A hand-cranked dividing head is read in minutes of arc on a ring that goes round with its handwheel. The operator sets this ring to zero before each angle. Distances run along the wheel's axis from the face of a circlip on the wheel's hub, toward the wheel.

- One turn of the wheel is 240 minutes; every minute needs a line.
- A fixed vernier, 75 mm in diameter, ends at -0.5 mm. Its lines stand 2.75 degrees apart and split each minute into six.
- The ring turns on the wheel's hub, 24.96 mm in diameter, and rests against the circlip at 0.
- The wheel's face is at 24.5 mm. A wave washer, 35 mm outside and 1.2 mm high when fitted, sits on it and presses the ring with 60 N.
- Wet fingers must turn the ring while the wheel stands still. It must then stay where it is put.
- Coolant, oil and fine chips reach it.
- 600 a year.

The ring has to carry 240 lines that meet the vernier, and slip on its hub only when asked. I turn it from free-cutting steel, which engraves cleanly, and plate it with satin chrome against coolant.

At the vernier's 75 mm diameter the lines stand π × 75 / 240 = 0.98 mm apart. Each is a V 0.3 mm wide, so clear metal shows between them. They are 3 mm long, 4.5 mm at every fifth and 6 mm at every tenth, for counting by eye. Without figures the 24 long lines look alike, and the operator can't tell which is zero. So figures 2.5 mm high number them from 0 to 230 in tens, engraved in the 4 mm between the ends of these lines and the groove at 10 mm. The widest take about 6 mm of the 9.8 mm from one long line to the next. They stand upright for an operator at the wheel, and the reading rises as the wheel turns clockwise. Each number has a flat floor, 0.3 mm deep in the middle, because the ring's curve takes about 0.1 mm of that at the ends of the widest. The reading edge has no chamfer, so the lines run right out to it.

The 25 mm bore is 23.3 mm long, which limits rocking on its 0.04 mm of play. A recess 0.9 mm deep takes most of the washer and leaves only 0.3 mm open at the wheel's face.

With friction of 0.15 on both sides, at about 14 mm radius, the ring slips at 2 × 0.15 × 60 × 14 / 37.5 = 6.7 N on its rim. The last 7.2 mm, behind a shallow groove, is for a knurl.

The part in build123d (millimetres):

```python
"""Dial."""

from build123d import *

TICK_W, TICK_DEEP = 0.3, 0.2
BOSS_END = 116
COLLAR_T = 7
RING_AT = BOSS_END + COLLAR_T
RING_TO = 22
VERNIER_AT = RING_AT + RING_TO
VERNIER_L = 18
DIAL_AT, DIAL_D, DIAL_L, DIAL_LINE, DIAL_KNURL, LINE_W, LINE_DEEP = VERNIER_AT + VERNIER_L + 0.5, 75, 24.2, 10, 17, 0.5, 0.25  # knurled beyond DIAL_KNURL
DIAL_TICKS = [(1.5 * k, 6 if k % 10 == 0 else 4.5 if k % 5 == 0 else 3) for k in range(240)]  # one minute each
DIAL_FIGURES = [(1.5 * k, str(k)) for k in range(0, 240, 10)]  # at the long lines
FIGURE_Z, FIGURE_SIZE, FIGURE_DEEP = 8, 3.5, 0.3  # this font size gives figures 2.5 high
HAND_AT = 188
HAND_HUB = 25
WAVE_D = 36.5
WAVE_H = 1.2
WAVE_AT = HAND_AT - WAVE_H


def outline(*corners):
    """A polygon; a third number at a corner is a chamfer, or, if negative, a radius."""
    with BuildSketch() as shape:
        Polygon(*[c[:2] for c in corners], align=None)
        for x, y, size in [c for c in corners if len(c) == 3]:
            corner = shape.vertices().sort_by_distance((x, y, 0))[0]
            chamfer(corner, size) if size > 0 else fillet(corner, -size)
    return shape.face()


def section(*corners):
    """The half section of a turned piece, from corners (diameter, z)."""
    return outline(*[(d / 2, *rest) for d, *rest in corners]).rotate(Axis.X, 90)


def groove(d, z, width):
    revolve(section((d, z), (d + 20, z), (d + 20, z + width), (d, z + width)), Axis.Z, mode=Mode.SUBTRACT)


def tick(d, angle):
    """The V of an engraved line on diameter d."""
    return [Vector(d / 2 + out * TICK_DEEP, side * TICK_W).rotate(Axis.Z, angle) for out, side in ((-1, 0), (1, -1), (1, 1))]


def engrave(d, ticks, z, way):
    lines = [Solid.extrude(Face(Wire.make_polygon(tick(d, a))), (0, 0, way * length)) for a, length in ticks]
    add([Pos(0, 0, z) * line for line in lines], mode=Mode.SUBTRACT)


def figure_floor(angle):
    """The flat floor of a number, whose top points at the vernier."""
    floor = Plane((DIAL_D / 2 - FIGURE_DEEP, 0, FIGURE_Z), x_dir=(0, -1, 0), z_dir=(1, 0, 0))
    return Plane(Rot(0, 0, angle) * Location(floor))


def dial_section():
    return section((HAND_HUB, 0, 0.2), (DIAL_D, 0), (DIAL_D, DIAL_L, 0.5), (WAVE_D, DIAL_L), (WAVE_D, WAVE_AT - DIAL_AT), (HAND_HUB, WAVE_AT - DIAL_AT))


with BuildPart() as dial:
    revolve(dial_section(), Axis.Z)
    for z in (DIAL_LINE, DIAL_KNURL - LINE_W):
        groove(DIAL_D - 2 * LINE_DEEP, z, LINE_W)
    engrave(DIAL_D, DIAL_TICKS, 0, 1)
    for angle, figure in DIAL_FIGURES:
        with BuildSketch(figure_floor(angle)):
            Text(figure, FIGURE_SIZE, align=(Align.CENTER, Align.CENTER))
    extrude(amount=2 * FIGURE_DEEP, mode=Mode.SUBTRACT)

result = dial.part
```
